This part joins two frame beams of a spraying drone at a right angle and carries a folding rotor arm and a landing leg; 800 are needed a year, for outdoor use in spray. From the point where the beams' centrelines cross, with x outward on the diagonal and z up, the beams (30 × 60 mm box, 2 mm wall) end 32 mm away and have 6.6 mm holes in their inner walls, 12 mm from the end at z = ±19, and a round notch of 24 mm diameter, 6.5 mm deep, in the same walls' ends at z = 0, which clears the cable liner; the arm's hinge fork seats at x = 25 with a 38 mm pilot 4 mm long and two M6 threads at z = ±24.5, a rubber stop with an M6 stud sits beside it at y = 26, and the leg's flange bears at z = −30 with 6.6 mm holes at y = ±24. A cable liner of 31.8 mm diameter, with a 37 × 1.2 mm flange behind the pilot, passes along x, and the rotor lifts with up to 330 N at x = 691.

The fork's face sees 330 × 0.666 = 220 N·m. Prying about the face's top edge, 54.5 mm from the lower screw, this pulls that screw with about 4 kN, well within an M6.

I mill the block from 6061-T6, because faces, bores and threads in several directions must agree. Two spigots, 25.8 × 55.8 mm and 35 mm long, enter the beams with 0.1 mm of play per side, enough for adhesive. Threads in their sides take the beam screws, and each has an 18 mm cross hole.

A 32 mm way runs through on the diagonal for the liner. Its mouth is bored to 38 mm, 5.5 mm deep: 4 mm for the pilot, 1.2 mm for the liner's flange and 0.3 mm of play. The fork screws pass right through from the back, so the fork's own threads take the pull. Two M6 threads in the underside hold the leg. The block is anodised against spray.

The part in build123d (millimetres):

```python
"""Corner block."""

from collections import namedtuple
from functools import cache
from math import cos, radians, sin, sqrt, tan
from build123d import *

BEAM_W, BEAM_H, BEAM_WALL = 30, 60, 2
SHOULDER, SPIGOT, SPIGOT_PLAY, SPIGOT_HOLE_D = 32, 35, 0.1, 18  # of a corner block, along each beam
BEAM_SCREW_AT, BEAM_SCREW_Z = 12, 19  # from the beam's end, and from its middle
LINER_FLANGE = 1.2
BLOCK_FRONT, WAY_D = 25, 32  # the face that takes the fork, and the cable way
FORK_PILOT_D = 38
FORK_PILOT = 4
FORK_SCREW_Z = 24.5
BUFFER_Y = 26
LEG_SCREW_Y = 24
PITCHES = {3: 0.5, 4: 0.7, 5: 0.8, 6: 1, 8: 1.25, 10: 1.5}
UP = (0, 0, 1)
SUB = Mode.SUBTRACT


def polar(r, angle):
    return r * cos(radians(angle)), r * sin(radians(angle))


def outline(corners, plane=Plane.XY):
    """A closed wire through corners (x, y) or (x, y, radius)."""
    points, ends, edges = [Vector(*c[:2]) for c in corners], [], []
    for k, corner in enumerate(corners):
        p, r = points[k], corner[2] if len(corner) > 2 else 0
        back, on = (points[k - 1] - p).normalized(), (points[(k + 1) % len(points)] - p).normalized()
        half = radians(back.get_angle(on)) / 2
        ends.append((p + back * (r / tan(half)), p + (back + on).normalized() * (r / sin(half) - r), p + on * (r / tan(half))) if r else (p,))
    for k, end in enumerate(ends):
        if len(end) == 3:
            edges.append(Edge.make_three_point_arc(*end))
        if (ends[(k + 1) % len(ends)][0] - end[-1]).length > 1e-6:
            edges.append(Edge.make_line(end[-1], ends[(k + 1) % len(ends)][0]))
    return plane.from_local_coords(Wire(edges))


def shape(corners, plane=Plane.XY):
    return Face(outline(corners, plane))


def section(profile):
    """Half the section of a round piece, from (radius, height)."""
    return shape(profile, Plane.XZ)


def both_sides(half):
    """An outline from its corners on the +y side."""
    return [*half, *((x, -y, *r) for x, y, *r in reversed(half) if y)]


def rod(at, along, d, length, end_d=None):
    plane = Plane(at, z_dir=along)
    return Solid.make_cone(d / 2, end_d / 2, length, plane) if end_d else Solid.make_cylinder(d / 2, length, plane)


Drilling = namedtuple("Drilling", "at along d depth tap tap_depth pitch flat sink", defaults=(0, 0, 0, False, 0))


def tapped(at, along, d, depth, pitch=0):
    """A thread of that depth, over three more pitches of drilled hole."""
    step = pitch or PITCHES[d]
    return Drilling(at, along, round(d - step, 1), round(depth + 3 * step, 1), d, depth, step)


def through(at, along, d, thick, thread=False, pitch=0):
    """A plain or tapped hole through a wall."""
    step = pitch or PITCHES.get(d, 0)
    return Drilling(at, along, round(d - step, 1), thick + 3.5 * step, d, thick + 2 * step, step) if thread else Drilling(at, along, d, thick + 0.3)


def drilled(holes):
    """What those holes take away."""
    out = []
    for h in holes:
        r = h.d / 2
        mouth = [(h.tap / 2, 0), (h.tap / 2, h.tap_depth), (r, h.tap_depth)] if h.tap else [(h.sink / 2, 0), (r, h.sink / 2 - r)] if h.sink else [(r, 0)]
        profile = [(0, 0), *mouth, (r, h.depth), (0, h.depth + (0 if h.flat else r * tan(radians(31))))]
        out.append(Plane(h.at, z_dir=h.along).location * Solid.revolve(section(profile), 360, Axis.Z))
    return out


SPIGOTS = [Plane((*polar(SHOULDER, side * 135), 0), (*polar(1, -side * 135), 0), (*polar(1, side * 135), 0)) for side in (1, -1)]
SPIGOT_W, SPIGOT_H = (size - 2 * (BEAM_WALL + SPIGOT_PLAY) for size in (BEAM_W, BEAM_H))
BLOCK_BACK = -(SHOULDER + BEAM_W / 2) / sqrt(2)
BLOCK_CROTCH = (SHOULDER - BEAM_W / 2) / sqrt(2)
BLOCK_TIPS = [tuple(SPIGOTS[0].from_local_coords((x * BEAM_W / 2, 0, SPIGOT)))[:2] for x in (-1, 1)]
BLOCK_PLAN = both_sides([(BLOCK_FRONT, -BLOCK_BACK, 3), (-BLOCK_CROTCH, -BLOCK_BACK, 10), *BLOCK_TIPS, (BLOCK_BACK, BLOCK_CROTCH, 10)])
SPIGOT_HOLES = [hole for p in SPIGOTS for hole in (
    *(tapped(tuple(p.from_local_coords((SPIGOT_W / 2, y * BEAM_SCREW_Z, BEAM_SCREW_AT))), tuple(-p.x_dir), 6, 15.5) for y in (-1, 1)),
    Drilling(tuple(p.from_local_coords((SPIGOT_W / 2, 0, SPIGOT / 2))), tuple(-p.x_dir), SPIGOT_HOLE_D, SPIGOT_W + 0.3))]
REGISTER = FORK_PILOT + LINER_FLANGE + 0.3
BLOCK_LEG_HOLES = [tapped((0, side * LEG_SCREW_Y, -BEAM_H / 2), UP, 6, 13.5) for side in (-1, 1)]
BLOCK_FRONT_HOLES = [tapped((BLOCK_FRONT, BUFFER_Y, 0), (-1, 0, 0), 6, 14), *(through((BLOCK_FRONT, 0, z * FORK_SCREW_Z), (-1, 0, 0), 6.6, BLOCK_FRONT - BLOCK_BACK) for z in (-1, 1))]


@cache
def make_corner_block():
    with BuildPart() as part:
        extrude(shape(BLOCK_PLAN), BEAM_H / 2, both=True)
        for plane in SPIGOTS:
            split(bisect_by=plane, keep=Keep.BOTTOM)
        with BuildSketch(*SPIGOTS):
            RectangleRounded(SPIGOT_W, SPIGOT_H, 1)
        extrude(amount=SPIGOT)
        for plane in SPIGOTS:
            chamfer(part.faces().sort_by(Axis(plane.origin, plane.z_dir))[-1].edges(), 1)
        add(rod((BLOCK_FRONT, 0, 0), (-1, 0, 0), WAY_D, BLOCK_FRONT - BLOCK_BACK + 4), mode=SUB)
        add(rod((BLOCK_FRONT, 0, 0), (-1, 0, 0), FORK_PILOT_D, REGISTER), mode=SUB)
        add(rod((BLOCK_FRONT, 0, 0), (-1, 0, 0), FORK_PILOT_D + 1, 0.5, FORK_PILOT_D), mode=SUB)
        add(drilled([*SPIGOT_HOLES, *BLOCK_LEG_HOLES, *BLOCK_FRONT_HOLES]), mode=SUB)
    return part.part


result = make_corner_block()
```
